In a robot vacuum cleaner the main brush roller floats with the floor, 2 mm down and 4 mm up, and this part carries it and guides its air. With x to the right, y forward and z up from the floor under the machine's middle, the roller's axis lies at y −15, z 19; it runs from x −76.5 to 73.5 and its bristles reach a radius of 20. The part swings on two 3 mm pins, knurled 0.2 over their size where they are pressed in, at x ±58, y 35, z 15.8. A gear case with the motor mounts on its left end, at x −83, by screws at (y −27, z 45) and (11, 22). Its bearing boss, 17 across, reaches 5 in through that end on the roller's axis. At the right end the roller turns on a cap, whose key, 10 wide and 16 high, goes up into the end wall from below, centred on the same axis. Air and dirt leave rearward through an opening 104 wide from z 21 to 34, and a coil spring 11 across presses down at (0, −27). On the right the chassis plate, whose underside is at z 17.5, begins at x 86 and stops the lift; a seat in the cover below, at z 11.55, stops the drop. The guard under the roller has four hooks, at x ±67.5 ahead of the tunnel and behind it, and a key at the middle of its front. A thumb fitting it pushes up with 20 N. Make 20,000 a year.

The deck is a PC-ABS moulding with 2 mm walls. Its tunnel has a radius of 20.5, half a millimetre clear of the bristles, and turns square at the rear, where the dirt leaves through the 104 × 13 mm mouth. Two arms reach forward to the pins.

One lug at the right end makes both stops. It is 5.5 wide and 1.5 thick, thin enough to move between chassis and cover. The thumb's 20 N at 50 mm from the pivot becomes 28 N at the lug's 36. On a bare lug, 3 mm out, that would give 28 × 3/2.06 = 41 MPa. A gusset reaches to half a millimetre from the chassis's edge and brings it down to about 7.

Four raised pads give the guard's hooks an edge at z 25, and a stop keeps a guard that is turned round from going on. A ring on the roof centres the spring. The mouth, pin holes and screw pilots need side slides; the rest draws along z.

The model, in build123d:

```python
"""Roller deck."""

import math
from build123d import *

DRAFT = 0.6  # degrees
THIN = 2
SMALL_PILOT = 1.7
KNURLED = 0.01
SIDES = (1, -1)  # right, left
ROLLER = (-15, 19)
TUNNEL_R = 20.5
DECK_X = 83
DECK_FOOT = 13
DECK_PIVOT = (35, 15.8)
DECK_ARM_X = 58
DECK_LUG_Y = (-1, 4.5)
DECK_LUG_T, GUSSET_OUT, GUSSET_TOP = 1.5, 2.5, 26  # the stop lug, and its gusset, which rises inside the chassis's opening
MOUTH_X, MOUTH_Z, CATCH_X, CATCH_Z, CATCH_OUT = 52, (21, 34), 67.5, 25, 1.2
DECK_SPRING, DECK_SPRING_D = (0, -27), 11  # 2 N help the deck's weight
CASE_MOUNTS = [(-27, 45), (11, 22)]
KEY_H = 8


def lean(height):
    """How far a drafted face leans over that height."""
    return height * math.tan(math.radians(DRAFT))


TUNNEL_Y = ROLLER[0] - TUNNEL_R, ROLLER[0] + TUNNEL_R
DECK_TOP = ROLLER[1] + TUNNEL_R + THIN
FAR = 200  # beyond the body


def rect(x0, x1, y0, y1, r=0):
    with BuildSketch() as sketch:
        with Locations(((x0 + x1) / 2, (y0 + y1) / 2)):
            Rectangle(abs(x1 - x0), abs(y1 - y0))
        if r:
            fillet(sketch.vertices(), r)
    return sketch.sketch


def discs(d, *points, bore=0):
    with BuildSketch() as sketch:
        with Locations(*(points or [(0, 0)])):
            Circle(d / 2)
            if bore:
                Circle(bore / 2, mode=Mode.SUBTRACT)
    return sketch.sketch


def poly(points, r=0):
    area = sum(a[0] * b[1] - a[1] * b[0] for a, b in zip(points, [*points[1:], points[0]]))
    with BuildSketch() as sketch:
        Polygon(*(points if area > 0 else points[::-1]), align=None)
        if r:
            fillet(sketch.vertices(), r)
    return sketch.sketch


PLANES = {"z": (Plane.XY, 1), "x": (Plane.YZ, 1), "y": (Plane.XZ, -1)}


def prism(outline, start, end, along="z", taper=DRAFT):
    """The outline (a sketch or a list of them) drawn from start to end along an axis, its sides leaning in by the draft."""
    plane, sign = PLANES[along]
    way, solids = math.copysign(1, sign * (end - start)), []
    for face in (f for sketch in (outline if isinstance(outline, list) else [outline]) for f in sketch.faces()):
        solid = extrude(Pos(0, 0, sign * start) * face, abs(end - start), (0, 0, way), mode=Mode.PRIVATE).solid()
        if taper:
            solid = solid.draft([f for f in solid.faces() if abs(f.normal_at().Z) < 0.5], Plane((0, 0, sign * start), z_dir=(0, 0, way)), taper)
        solids.append(plane.location * solid)
    return solids if len(solids) > 1 else solids[0]


def pad(outline, start, end, along="z", taper=DRAFT):
    add(prism(outline, start, end, along, taper))


def pocket(outline, start, end, along="z", taper=DRAFT):
    add(prism(outline, start, end, along, taper), mode=Mode.SUBTRACT)


def cut(*solids):
    add(list(solids), mode=Mode.SUBTRACT)


def deck_spring_peg():
    return discs(DECK_SPRING_D - 2.2, DECK_SPRING, bore=DECK_SPRING_D - 5.2)


def tunnel(grow):
    """Section of the roller's tunnel: round at the front, square at the rear, where the dirt leaves."""
    return (discs(2 * (TUNNEL_R + grow), ROLLER) + rect(-FAR, ROLLER[0], 0, ROLLER[1] + TUNNEL_R + grow) + rect(-FAR, FAR, 0, ROLLER[1] + 2))


def deck_holes():
    """What the side cores form: the mouth, the holes of the pivot pins, and the pilots of the gear case's screws."""
    pins = [prism(discs(3 - KNURLED, DECK_PIVOT), s * FAR, s * (DECK_ARM_X - 3), "x", 0) for s in SIDES]
    return {"-Y": [prism(mouth(), -FAR, TUNNEL_Y[0] + 1, "y", 0)], "+X": pins[:1],
            "-X": [pins[1], *prism(discs(SMALL_PILOT, *CASE_MOUNTS), -FAR, -DECK_X + 7, "x", 0)]}


def mouth(grow=0):
    return rect(-MOUTH_X - grow, MOUTH_X + grow, MOUTH_Z[0] - grow, MOUTH_Z[1] + grow, 3 + grow)


(rear, front), roof = TUNNEL_Y, ROLLER[1] + TUNNEL_R
with BuildPart() as deck:
    add(prism(rect(-DECK_X, DECK_X, rear - THIN, front + THIN), DECK_FOOT, roof + THIN) & prism(tunnel(THIN), -FAR, FAR, "x", 0))
    for y, z in CASE_MOUNTS:  # lugs for the gear case, one on the roof and one ahead of the tunnel
        foot = DECK_FOOT if z < roof else roof
        pad(rect(lean(foot - DECK_FOOT) - DECK_X, 6 - DECK_X, y - 2.1, y + 2.1), foot, z + 2.1)
    pad(rect(-DECK_X, THIN - DECK_X, front, CASE_MOUNTS[1][0]), DECK_FOOT, CASE_MOUNTS[1][1])
    pad([rect(s * (CATCH_X - 4), s * (CATCH_X + 4), rear - THIN - CATCH_OUT, front + THIN + CATCH_OUT) for s in SIDES], DECK_FOOT, CATCH_Z)
    pad([rect(s * (DECK_ARM_X - 2), s * (DECK_ARM_X + 2), front, DECK_PIVOT[0] + 3.2) for s in SIDES], DECK_FOOT, DECK_PIVOT[1] + 3.2)
    pad(rect(-8, 8, rear - THIN - 2, rear - 1), DECK_FOOT, DECK_FOOT + 1.5, taper=0)  # stops the key of a guard that is turned round
    pad(deck_spring_peg(), DECK_TOP, DECK_TOP + 4)
    pad(rect(DECK_X - 1, DECK_X + 8, *DECK_LUG_Y), DECK_FOOT, DECK_FOOT + DECK_LUG_T, taper=0)  # lug that limits lift and drop
    gusset = poly([(DECK_X - 1, DECK_FOOT + DECK_LUG_T), (DECK_X + GUSSET_OUT, DECK_FOOT + DECK_LUG_T), (DECK_X - 1, GUSSET_TOP)])
    add(prism(gusset, -FAR, FAR, "y", 0) & prism(rect(0, FAR, *DECK_LUG_Y), DECK_FOOT + DECK_LUG_T, GUSSET_TOP))
    cut(prism(rect(THIN - DECK_X, DECK_X - THIN, rear, front), DECK_FOOT, roof) & prism(tunnel(0), -FAR, FAR, "x", 0))
    pocket(rect(-DECK_X - 1, -DECK_X + 3, ROLLER[0] - 8.9, ROLLER[0] + 8.9), DECK_FOOT, ROLLER[1] + 8.8)
    pocket(rect(DECK_X - 3, DECK_X + 1, ROLLER[0] - 5.2, ROLLER[0] + 5.2), DECK_FOOT, ROLLER[1] + KEY_H + 0.1)
    cut(*(solid for solids in deck_holes().values() for solid in solids))

result = deck.part
```
